This part joins a cargo drone's two front arms to its folded sheet spine. Axes: x left, y aft, z up from the ground, in mm.

- Arm seats are centred at (±108.5, -223.3, 460) and face forward and outward, 35.5° from x. Each arm root brings four M5 bolts at ±14 across and ±10 high, two 4 mm dowels at ±15.5 high, and a 21 mm cable way.
- Lift of 155 N acts upward at (±509, -509).
- The spine's 2 mm walls have inner faces at x = ±78. They offer four M5 holes and two 6 mm dowel holes a side, between y = -168 and -157 and z = 445 and 475.
- A circuit board screws on at y = -150, x = ±73, z = 453 and 467.
- A camera bracket screws on in front at x = ±74, z = 446 and 474.
- A radar, 44 wide and 22 high, is glued on in front at x = 0, z = 460.
- Two deck posts stand on top at (±62, -237.7).
- A landing strut bears from below at z = 438, beside both walls, with up to 3.6 kN in all.
- Outdoor use; 300 a year.

Both arms lift together, so their rolling moments should meet in one piece and not in the thin spine. I mill it from 6061 plate, 44 mm high, and anodise it. A 7 mm beam joins two 17 mm end blocks, thick enough for the M5 threads.

The beam carries up to 155 N x 431 mm = 67 N m. Two 36 x 22 mm windows lighten it; where a deck post's thread also cuts it, it sees about 44 MPa.

Webs lead aft to lugs on the spine's walls. They run 32° from x, so each is twisted by 155 N x 327 mm x cos 32° = 43 N m. Webs of 3.9 mm would see about 200 MPa of shear, where 6061-T6 yields at about 160. I make them 7 mm thick, for about 66 MPa; they still need a proof load. Fore and aft, each arm adds 155 x 346 mm = 54 N m at the wall. The two 6 mm dowels are 32 mm apart, so each takes 1.7 kN, or 140 MPa of bearing in the 2 mm wall. Screws in clearance holes would slip first. A landing puts up to 1.8 kN under each lug. That alone loads a dowel with 1.5 kN, but the motors may still be lifting, and both loads turn the lug the same way. At full lift a dowel would take 3.1 kN, or 260 MPa, about where the wall's 5052-H32 yields in bearing. The proof load must therefore apply both at once, and leave the dowel holes round.

The slanted arm holes are drilled in a jig. The 6 mm dowel holes are reamed through the spine's walls into the lugs once the part is bolted in.

The part in build123d (millimetres):

```python
"""Front bulkhead."""

import functools
import math
from build123d import *

MOTOR_XY = 509  # the arm ends stand on a square
ARM_SWEEP = 35.5  # from the x axis
MOTOR_ROLL = 7  # each motor pair leans about its arm
FRONT_Z, REAR_Z = 460, 389
FRONT_REACH, REAR_REACH = 447, 487  # hinge face to rotor axis
REAR_TILT = 3.7  # the rear hinges lean, so that their motors dip under the front arms
UPPER_PHASE, FRONT_PHASE, REAR_PHASE = -22, 62, 71
TAP_DRILL = {2.5: 2.05, 3: 2.5, 4: 3.3, 5: 4.2, 6: 5}
THREAD = {2.5: 6, 3: 7, 4: 11}  # depth of blind threads
DOWEL_SLIP = 0.03  # an oversize reamer, in the piece that comes off its dowels
ROOT_L = 45
HINGE_W = 22
PIN = (-27, 26)
ROOT_BORE = 21
ROOT_THREAD = 12
CABLE_WAY = 25
ROOT_BOLTS = [(y, z) for y in (-14, 14) for z in (-10, 10)]
ROOT_DOWELS, ROOT_DOWEL_D, ROOT_DOWEL_L = (-15.5, 15.5), 4, 12
NOSE_BOLTS = [(74, z) for z in (446, 474)]
SHEET = 2
TRAY_W = 80
TRAY_STEP = (-175, 436)
STANDOFFS = [(s * 62, -237.7) for s in (1, -1)]
BLOCK_T, BEAM_T, BULKHEAD_H, LUG_X, LUG_END = 17, 7, 22, 68, -150
SIDE_BOLTS = [(y, FRONT_Z + z) for y, z in ((-168, -15), (-168, 0), (-157, 0), (-157, 15))]
SIDE_DOWELS, SIDE_DOWEL_D = [(y, FRONT_Z + z) for y, z in ((-168, 15), (-157, -15))], 6  # they take the front arms' pitching moment
BEAM_WINDOWS = [(s * 46, FRONT_Z) for s in (1, -1)]
POWER_SCREWS = [(x, FRONT_Z + z) for x in (-73, 73) for z in (-7, 7)]


def rounded(points):
    """A closed wire through corners (u, v) or (u, v, radius)."""
    spots, corners = [Vector(p[0], p[1]) for p in points], []
    for k, p in enumerate(points):
        here = spots[k]
        back, on = (spots[k - 1] - here).normalized(), (spots[(k + 1) % len(spots)] - here).normalized()
        half = math.radians(back.get_angle(on)) / 2
        if len(p) < 3 or not p[2]:
            corners.append([here])
            continue
        run, rise = p[2] / math.tan(half), p[2] / math.sin(half) - p[2]
        corners.append([here + back * run, here + (back + on).normalized() * rise, here + on * run])
    edges = []
    for corner, following in zip(corners, corners[1:] + corners[:1]):
        if len(corner) == 3:
            edges.append(Edge.make_three_point_arc(*corner))
        if (corner[-1] - following[0]).length > 1e-6:
            edges.append(Edge.make_line(corner[-1], following[0]))
    return Wire(edges)


def both(half):
    """Corners for u >= 0, completed by their mirror image."""
    return [*half, *[(-p[0], *p[1:]) for p in reversed(half) if p[0]]]


def oblong(u0, u1, v0, v1, radius=0):
    return [(u0, v0, radius), (u1, v0, radius), (u1, v1, radius), (u0, v1, radius)]


def prism(plane, points, depth):
    return Solid.extrude(plane * Face(rounded(points)), plane.z_dir * depth)


def spun(points):
    """Corners (r, z), revolved about z."""
    return Solid.revolve(Plane.XZ * Face(rounded(points)), 360, Axis.Z)


def rod(start, end, d, end_d=None):
    start, end = Vector(start), Vector(end)
    plane, length = Plane(start, z_dir=end - start), (end - start).length
    return Solid.make_cone(d / 2, end_d / 2, length, plane) if end_d else Solid.make_cylinder(d / 2, length, plane)


def tapped(at, into, d, depth):
    """A blind thread, drilled three pitches deeper."""
    core = TAP_DRILL[d]
    floor = depth + 3 * (d - core)
    return Plane(at, z_dir=into).location * spun([(0, 0), (d / 2, 0), (d / 2, depth), (core / 2, depth), (core / 2, floor), (0, floor + 0.18 * core)])


DOWN = (0, 0, -1)
FORE = (0, -1, 0)
FLIP = Rot(180, 0, 0)


class Arm:
    """The frames of one arm. side: +1 left; end: -1 front; hand: +1 if it folds anticlockwise, seen from above."""

    def __init__(self, side, end):
        self.side, self.front, self.hand = side, end < 0, -side * end
        self.name = f"{'front' if self.front else 'rear'} {'left' if side > 0 else 'right'}"
        self.reach = FRONT_REACH if self.front else REAR_REACH
        heading = end * ARM_SWEEP if side > 0 else 180 - end * ARM_SWEEP
        line = Pos(side * MOTOR_XY, end * MOTOR_XY, FRONT_Z if self.front else REAR_Z) * Rot(0, 0, heading)
        self.end = line * Rot(-self.hand * MOTOR_ROLL, 0, 0)
        self.upright = line * Pos(-self.reach, 0, 0) * Rot(0 if self.front else -self.hand * REAR_TILT, 0, 0)
        self.hinge = self.upright * (Rot(0, 0, 0) if self.hand > 0 else FLIP)
        self.foot = self.hinge * Pos(-ROOT_L, 0, 0)
        self.pin = self.upright * Pos(PIN[0], self.hand * PIN[1], 0)
        self.twist = -self.hand * (MOTOR_ROLL - (0 if self.front else REAR_TILT))  # of the drive housing on the knuckle
        self.phases = [self.hand * a for a in (UPPER_PHASE, FRONT_PHASE if self.front else REAR_PHASE)]


ARMS = [Arm(1, -1), Arm(-1, -1), Arm(1, 1), Arm(-1, 1)]


def spot(frame, x=0, y=0, z=0):
    return tuple((frame * Pos(x, y, z)).position)


def way(frame, x=0, y=0, z=0):
    return tuple(Vector(spot(frame, x, y, z)) - frame.position)


def dowel_seat(at, into, d, length):
    return rod(at, Vector(at) + Vector(into) * (length / 2 + 0.5), d)


def foot_corner(arm, depth, across):
    """A point of a bulkhead's end block, from the face that takes the hinge root; across is toward the fold."""
    level = Pos(arm.foot.position) * Rot(0, 0, (-1 if arm.front else 1) * ARM_SWEEP)
    return spot(level, -depth, across * arm.hand)[:2]


def arm_holes(arms):
    return [hole for arm in arms for hole in (rod(spot(arm.foot, 1), spot(arm.foot, -CABLE_WAY), ROOT_BORE),
                                              *[tapped(spot(arm.foot, 0, y, z), way(arm.foot, -1), 5, ROOT_THREAD) for y, z in ROOT_BOLTS],
                                              *[dowel_seat(spot(arm.foot, z=z), way(arm.foot, -1), ROOT_DOWEL_D + DOWEL_SLIP, ROOT_DOWEL_L) for z in ROOT_DOWELS])]


def front_bulkhead_plan():
    corner = functools.partial(foot_corner, ARMS[0])
    front, wall = corner(0, -HINGE_W)[1], TRAY_W - SHEET
    return both([(0, front), corner(0, -HINGE_W), corner(0, HINGE_W), (wall, TRAY_STEP[0] - 4, 6.5), (wall, LUG_END), (LUG_X, LUG_END),
                 (LUG_X, -181, 6.5), (*corner(BLOCK_T, HINGE_W - 8.5), 6.5), (corner(BLOCK_T, -HINGE_W - 3.5)[0], front + BEAM_T, 6.5), (0, front + BEAM_T)])  # the webs are 7 mm thick, to bear the arms' twist


front = front_bulkhead_plan()[0][1]
with BuildPart() as bulkhead:
    add(prism(Plane.XY.offset(FRONT_Z - BULKHEAD_H), front_bulkhead_plan(), 2 * BULKHEAD_H))
    add(arm_holes(ARMS[:2]), mode=Mode.SUBTRACT)
    add([rod((s * TRAY_W, y, z), (s * (LUG_X - 1), y, z), d) for s in (1, -1) for holes, d in ((SIDE_BOLTS, 5), (SIDE_DOWELS, SIDE_DOWEL_D)) for y, z in holes], mode=Mode.SUBTRACT)
    add([prism(Plane.XZ.offset(-front - BEAM_T - 1), oblong(x - 18, x + 18, z - 11, z + 11, 8), BEAM_T + 2) for x, z in BEAM_WINDOWS], mode=Mode.SUBTRACT)
    add([tapped((x, LUG_END, z), FORE, 3, THREAD[3]) for x, z in POWER_SCREWS], mode=Mode.SUBTRACT)
    add([tapped((x, y, FRONT_Z + BULKHEAD_H), DOWN, 3, THREAD[3]) for x, y in STANDOFFS], mode=Mode.SUBTRACT)
    add([rod((s * x, front, z), (s * x, front + BEAM_T + 1, z), 3) for s in (1, -1) for x, z in NOSE_BOLTS], mode=Mode.SUBTRACT)

result = bulkhead.part
```
